Two square tubes stand on one axis, a 90 x 90 x 4 mast below and a 60 x 60 x 3 stub above. The stub is smaller than the mast, so its walls have nothing to stand on. Design the piece that joins them.

An arm on the stub holds a hanging load. At worst 142 N acts 250 mm from the axis, which puts 36 N m into the joint. A 5 mm lamp cable comes up inside the mast and goes on inside the stub, and it must not be cut by an edge as the machine shakes. The top of the mast should be closed against dust and spatter. The station travels and stops hard many times an hour. 200 a year.

A flat plate closes the mast and gives both tubes a face to be welded to.

Its thickness comes from the step between their walls. The 36 N m reach the plate as a couple on two opposite stub walls, 36 / 0.057 = 630 N each. The mast's wall is 14.5 mm further out, so the plate bends with 630 x 14.5 = 9,100 N mm over a width of 60. At 10 mm thick that is 9 MPa, and the plate stays flat under welding too.

At 130 x 130 mm it stands out 20 mm round the mast and 35 round the stub, which is room for a fillet weld on both sides. Corners are rounded to 8 mm.

The cable passes a 30 mm hole in the middle. That leaves 12 mm all round it, and the hole is clear of the loaded strip under the stub's walls. But nothing holds the cable in the middle: as the mast shakes it swings against the hole's edges, and if these were left sharp from the laser, they could cut it. So both edges are rounded to a radius of 2 mm. This is done before the plate is welded, as the tubes hide them afterwards. S235 is enough. The plate is laser-cut and painted after welding.

The model, in FreeCAD:

```python
"""Mast cap."""

import FreeCAD as App
import Part
from FreeCAD import Vector

MAST_CAP = 130
MAST_PLATE_T = 10
HOLE_D = 30

plate = Part.makeBox(MAST_CAP, MAST_CAP, MAST_PLATE_T, Vector(-MAST_CAP / 2, -MAST_CAP / 2, -MAST_PLATE_T))
corners = [e for e in plate.Edges if abs(e.Length - MAST_PLATE_T) < 1e-6]
plate = plate.makeFillet(8, corners)

hole = Part.makeCylinder(HOLE_D / 2, MAST_PLATE_T, Vector(0, 0, -MAST_PLATE_T))
cap = plate.cut(hole)

# both edges of the hole, for the cable; before welding
rims = [e for e in cap.Edges if isinstance(e.Curve, Part.Circle) and abs(e.Curve.Radius - HOLE_D / 2) < 1e-6]
result = cap.makeFillet(2, rims)
Part.show(result)
```
